- Covers an access opening in the flat top of a machine casing of 3 mm sheet.
- Datum: the opening's centre; X and Y lie along its sides. The opening is 250 mm in X by 320 mm in Y, with 15 mm corner radii.
- The casing is made in two halves that meet along Y = 0 with a 0.5 mm gap. Each half has its own M5 threads: at X ±135 mm, Y ±56.7 and ±170 mm, eight in all.
- Neighbours on the top: a round cut-out for a column starts 192 mm from the centre in X; a duct flange of 137 mm radius is centred at 231 mm in X and 325 mm in Y.
- No load but its own weight and a hand; dust must stay out.
- Fitters lift it off by its edges.
- 60 a year.

A flat sheet is enough here. It is 3 mm 5052, laser-cut to 290 x 360 mm, so it laps the opening by 20 mm on every side and stays clear of column and duct. The corners have a 10 mm radius.

The threads belong to two separate halves whose distance varies a little. The eight holes are therefore 6 mm for M5 screws, 0.5 mm of play all round. Once tightened, the cover also ties the halves together across their gap.

Because it is handled by its edges, the outline is brushed to a 0.3 mm chamfer on both faces before powder coating. The screw holes stay square, since the heads cover them.

The model, in FreeCAD:

```python
"""Service cover."""

import FreeCAD as App
import Part
from FreeCAD import Vector

EDGE_BREAK = 0.3
SHEET = 3
SERVICE_L = 290
SERVICE_W = 360
SERVICE_LAP = 20
SERVICE_HOLES = [(a * (SERVICE_L - SERVICE_LAP) / 2, b * (SERVICE_W - SERVICE_LAP) / 6) for a in (-1, 1) for b in (-3, -1, 1, 3)]


def service_cover_blank():
    cover = Part.makeBox(SERVICE_L, SERVICE_W, SHEET, Vector(-SERVICE_L / 2, -SERVICE_W / 2, 0))
    corners = [e for e in cover.Edges if abs(e.CenterOfMass.z - SHEET / 2) < 0.01]
    cover = cover.makeFillet(10, corners)
    holes = [Part.makeCylinder(3, SHEET + 2, Vector(x, y, -1)) for x, y in SERVICE_HOLES]
    return cover.cut(holes)


blank = service_cover_blank()

# the outline, top and bottom; the hole rims are closed edges with one vertex
outline = [e for e in blank.Edges if abs(e.CenterOfMass.z - SHEET / 2) > 1 and len(e.Vertexes) == 2]
piece = blank.makeChamfer(EDGE_BREAK, outline)

result = piece
Part.show(result)
```
